This plate closes the dry box of a cleaning robot 1.2 m under water at up to 40 °C. We need 20,000 a year. Datum: x from the middle, y to the rear, z up from the hull's sealing face.

- Seal: a 2.6 cord in the hull's groove, 2 deep. Its front run is straight at y = -84, x ±82. Allow 1 N/mm.
- Screws of 2.9 from below hold in the cover at (±44.5, -90), (±68, -90), (±33, 41.4). Eight more pass through at (±86.3, -62), (±86.3, -23.5), (±86.3, 4), (±84, 29.7), and two at (±50, -103.5). The hull's flange spans x ±90, y -110 to 50, with 3 mm pegs at (±57, -95). Behind it the plate also closes the floor of the jet's housing, x ±24.5, back to y = 54.5.
- Suction opening 74 × 16, y -105 to -89.
- A motor tower with an oblong flange 38 × 79, y -48 to 31, underside at z = 1.7, joined watertight.
- Motor clamp screws at (±22.5, -2), clamp's face at z = -5, with a gap of 0.2 to the bosses so that the screws draw it tight on the motor; guard screws at (±28, 26), seat z = 10.5.
- Free height at the front: 12 below, 11 above. Below the plate, the hull's front wall reaches back to y = -81.1.

The seal decides this part. The suction opening leaves 89 mm between the two inner front screws, and a flat plate would bow there and let the cord go slack. I put a beam beside the front run, 2 thick and 20 deep over ribs and plate. With 1 N/mm on 89 mm and 8 GPa, 5qL⁴/384EI gives about 0.08 mm, against 0.6 of squeeze.

It is moulded in PBT-GF30, which stays stiff in warm water, and parted at the sealing face, so that it is flat and plain where the cord lies. The plate is 2.5 thick. Ribs tie the beam to the front screws, and low curved ribs stiffen the rear run. The tower's flange lies in a rebate with a raised rim, and is shear-welded at its edge, over a floor of 1.7. The rebate is moulded 0.3 a side tighter than the flange, below a lead-in 0.5 deep that clears it by 0.1; an overlap of only 0.04 a side would be too little to melt into a watertight weld. The six holding screws have tall bosses, all outside the cord. A recess in the underside of each side edge takes a blade to lift the cover, and a tongue at the rear closes the jet's housing. The recesses are 1.2 high and 3 deep, from y = -20 to 0, between the screws. They leave a lip of 1.3 above the blade; notches through the full 2.5 would leave it none to lift.

CAD program (build123d, mm):

```python
"""Hull cover. Here z = 0 lies 4 above the hull's sealing face, which is at SEAL_W; x and y are the brief's."""

import math
from functools import cache
from build123d import *

CUT = Mode.SUBTRACT
HERE = Location()
SIDES = (1, -1)


def both(*half, front=0):
    """A symmetric outline from its right half. A corner is (x, y, radius, bulge of the side that follows it); front is the bulge of the closing side."""
    half = [(*c, 0, 0)[:4] for c in half]
    return half + [(-c[0], c[1], c[2], half[k - 1][3] if k else front) for k, c in enumerate(half) if c[0]][::-1]


def box(x0, x1, y0, y1, radius=0):
    return [(x0, y0, radius), (x1, y0, radius), (x1, y1, radius), (x0, y1, radius)]


def pairs_of(*places):
    """Each place, and its twin on the other side."""
    return [(s * x, *rest) for x, *rest in places for s in (SIDES if x else (1,))]


DRAFT = 0.8
PILOT_D = 2.3
CLEAR_D = 3.3
BOSS_D = 6.4
SEAL_W = -4
COVER_T = 2.5
COVER_W = SEAL_W + COVER_T
FLANGE_PLAN = both((62, -110, 4), (78, -93, 4), (90, -81, 4), (90, 37, 9, 13))
SEAL_PATH = both((82, -84, 5), (82, 25.5, 9, 12.9))
FLANGE_SCREWS = pairs_of((86.3, -62), (86.3, -23.5), (86.3, 4), (84, 29.7))
FRONT_SCREWS, REAR_SCREWS = pairs_of((44.5, -90), (68, -90)), pairs_of((33, 41.4))  # these hold in the cover itself
SHOE_SCREWS, FLANGE_PEGS = pairs_of((50, -103.5)), pairs_of((57, -95))
INLET = box(-37, 37, -105, -89, 3)
JET_HOUSING = box(-24.5, 24.5, 30, 54.5, 3)
SHEAR, LEAD_IN = 0.3, 0.5  # the rebate's overlap with the tower's flange before the weld, a side, and the depth of the lead-in above it
CLAMP_SCREWS, CLAMP_W = pairs_of((22.5, -2)), -9
GUARD_SCREWS = pairs_of((28, 26))
GUARD_SEAT = 6.5
BEAM_U, BEAM_HALF, PRY_SLOT = -79.6, 73, box(86.9, 92, -20, 0, 0.5)  # the beam holds the cover down on the seal's front run
PRY_H = 1.2  # the slots are cut in the underside alone, so that a blade finds a lip above it
TOWER_HOLE, TOWER_LAP, TOWER_SEAT = box(-14.8, 14.8, -44, 27, 14), 4.2, COVER_W - 0.8


def outline(corners, inset=0.0):
    """A face bounded by lines and arcs through the corners, moved inward by inset."""
    corners = [(*c, 0, 0)[:4] for c in corners]
    points = [complex(*c[:2]) for c in corners]
    pairs = list(zip(points, points[1:] + points[:1]))
    way = math.copysign(1, sum((a.conjugate() * b).imag for a, b in pairs))

    def depth(k, p):
        """How far p lies inside side k, and the way inward."""
        (a, b), bulge = pairs[k], corners[k][3]
        inward = (b - a) / abs(b - a) * 1j * way
        if not bulge:
            return ((p - a) * inward.conjugate()).real, inward
        radius = (abs(b - a) ** 2 / 4 + bulge**2) / (2 * bulge)
        spoke, sign = (a + b) / 2 + inward * (radius - bulge) - p, math.copysign(1, radius)
        return radius - sign * abs(spoke), sign * spoke / abs(spoke)

    bends = []
    for k, p in enumerate(points):
        turn = way * math.copysign(1, (depth(k - 1, p)[1].conjugate() * depth(k, p)[1]).imag)
        radius = turn * max(corners[k][2] - turn * inset, 0.25) if corners[k][2] else 0
        for _ in range(20):
            (d1, n1), (d2, n2) = depth(k - 1, p), depth(k, p)
            p += 1j * ((inset + radius - d2) * n1 - (inset + radius - d1) * n2) / (n1.conjugate() * n2).imag
        bends.append([p - radius * n / abs(n) for n in (n1, n1 + n2, n2)])
    edges, xy = [], lambda *ps: [(p.real, p.imag) for p in ps]
    for k, bend in enumerate(bends):
        a, b = bend[2], bends[(k + 1) % len(bends)][0]
        deep, inward = depth(k, (a + b) / 2)
        if corners[k][2]:
            edges.append(Edge.make_three_point_arc(*xy(*bend)))
        edges.append(Edge.make_three_point_arc(*xy(a, (a + b) / 2 + (inset - deep) * inward, b)) if corners[k][3] else Edge.make_line(*xy(a, b)))
    return Face(Wire(edges))


def prism(corners, z0, z1, draft=DRAFT, inset=0.0, at=HERE):
    """The outline at z0, drawn to z1 with draft; a negative draft widens it."""
    base = Pos(0, 0, z0) * outline(corners, inset)
    if not draft:
        return at * Solid.extrude(base, (0, 0, z1 - z0))
    top = Pos(0, 0, z1) * outline(corners, inset + abs(z1 - z0) * math.tan(math.radians(draft)))
    return at * Solid.make_loft([base.outer_wire(), top.outer_wire()], ruled=True)


def turned(corners, inset=0.0, at=HERE):
    """An (r, z) outline, revolved about z."""
    return at * Solid.revolve(Plane.XZ * outline(corners, inset), 360, Axis.Z)


def peg(d, z0, z1, where=(0, 0), draft=DRAFT, at=HERE):
    """A round boss or core pin, d across at z0, that tapers toward z1."""
    tip = d / 2 - abs(z1 - z0) * math.tan(math.radians(draft))
    return turned([(0, z0), (d / 2, z0), (tip, z1), (0, z1)], at=at * Pos(*where))


def pilot(where, z0, z1, at=HERE):
    """The cored hole of a thread-forming screw, from its mouth at z0."""
    return peg(PILOT_D + 0.1, z0, z1, where, 0.6, at)


def twin(solid):
    return [solid, solid.mirror(Plane.YZ)]


def ring(path, width, z0, z1, draft=0.0):
    """A wall of that width along the outline, thinner toward z1."""
    lean = math.copysign(1, z1 - z0)
    return prism(path, z0, z1, draft, -width / 2).cut(prism(path, z0 - lean, z1 + lean, -draft, width / 2))


@cache
def make_hull_cover():
    with BuildPart() as cover:
        add([prism(FLANGE_PLAN, SEAL_W, COVER_W, 0, 0.1), prism(JET_HOUSING, SEAL_W, COVER_W, 0)])  # its tongue is the floor of the jet's housing
        add([prism(box(x - 0.8, x + 0.8, BEAM_U, 20), SEAL_W, SEAL_W - 7) for x, _ in FRONT_SCREWS])
        add([peg(BOSS_D - 0.2, COVER_W, GUARD_SEAT, where) for where in GUARD_SCREWS + REAR_SCREWS + FRONT_SCREWS])
        add(twin((ring(SEAL_PATH, 1.6, COVER_W, 4.5, 0.6) & prism(box(16, 75, 15, 50), COVER_W, 5)).solid()))  # stiffens the long spans over the seal
        add([prism(box(-BEAM_HALF, BEAM_HALF, BEAM_U - 1, BEAM_U + 1), root, tip, 0.6) for root, tip in ((COVER_W, GUARD_SEAT - 0.5), (SEAL_W, SEAL_W - 10))])
        add([prism(box(x - 1, x + 1, u + 2, BEAM_U), COVER_W, GUARD_SEAT - 0.5, 0.6) for x, u in FRONT_SCREWS])
        add([boss for where in CLAMP_SCREWS for boss in (peg(BOSS_D, COVER_W, 2, where), peg(BOSS_D, SEAL_W, CLAMP_W + 0.2, where))])
        # the tower's flange is welded into a rebate, by a shear joint at its edge, below a lead-in that clears it
        add(prism(TOWER_HOLE, COVER_W, TOWER_SEAT + 2, 0, -TOWER_LAP - 1.6))
        add([prism(TOWER_HOLE, SEAL_W, COVER_W, 0), prism(TOWER_HOLE, TOWER_SEAT, TOWER_SEAT + 2, 0, SHEAR - TOWER_LAP), prism(TOWER_HOLE, TOWER_SEAT + 2 - LEAD_IN, TOWER_SEAT + 2, 0, -TOWER_LAP - 0.1)], mode=CUT)
        add([peg(PILOT_D, GUARD_SEAT + 1, COVER_W - 1, where, 0) for where in GUARD_SCREWS] + [peg(PILOT_D, CLAMP_W, 0.3, where, 0) for where in CLAMP_SCREWS], mode=CUT)
        add([pilot(where, SEAL_W, GUARD_SEAT) for where in REAR_SCREWS + FRONT_SCREWS], mode=CUT)
        add([peg(CLEAR_D, SEAL_W, COVER_W, where, 0) for where in FLANGE_SCREWS + SHOE_SCREWS + FLANGE_PEGS], mode=CUT)
        add([prism(INLET, SEAL_W, COVER_W, 0), *twin(prism(PRY_SLOT, SEAL_W, SEAL_W + PRY_H))], mode=CUT)
    return cover.part


result = make_hull_cover()
```
